A floor robot's front caster swivels on this upright pivot and hangs from it when the robot is picked up. Heights are in mm above the face that carries the caster.

- The caster's hub has a 4.15 bore and reaches up to 9.5. Below the face there is a space 6.9 across and 3 deep.
- The robot's plastic socket begins at 9.6, with a 4.5 bore that narrows to 4.1 near the top. It ends in a lip of 3.4 bore between 26.6 and 27.6, on two springy fingers.
- The pivot is pushed in from below by hand, and must stay in.
- Driving against a sill can push the roller back with 18 N, acting 13 below the face.
- Wet floors; 120,000 a year.

An 18 N push acts 22.6 mm below the socket's mouth, which is about 410 N mm. On a 4 mm round section (6.3 mm³) that is 65 MPa, easy for plain steel, and 4 mm runs freely in both bores.

The shape is a headed pin, so I form it cold from wire with no metal cut away. The head is 6.4 mm across and 1.4 mm thick; it carries the hub and stays within the space below.

Near the top a groove is rolled down to 3.3 mm, from 26.5 to 27.65 mm, and the socket's lip drops into it. Above the groove the end tapers to 3 mm. That enters the 3.4 mm lip and spreads the fingers as the stem is pushed home. Zinc plating guards it against mop water.

CAD program (CadQuery, mm):

```python
"""Caster stem."""

import cadquery as cq

STEM_LIP = 51
STEM_Z = 23.5

lip = STEM_LIP - STEM_Z + 0.1

stem = (
    cq.Workplane("XZ")
    .polyline([(0, -1.4), (3.2, -1.4), (3.2, 0), (2, 0), (2, lip + 1), (1.5, lip + 2.2), (0, lip + 2.2)])
    .close()
    .revolve(360, (0, 0), (0, 1))
    .faces("<Z")
    .edges()
    .fillet(0.4)
)

groove = cq.Workplane("XY", origin=(0, 0, lip - 1.1)).circle(5 / 2).circle(3.3 / 2).extrude(1.15)

result = stem.cut(groove)
```
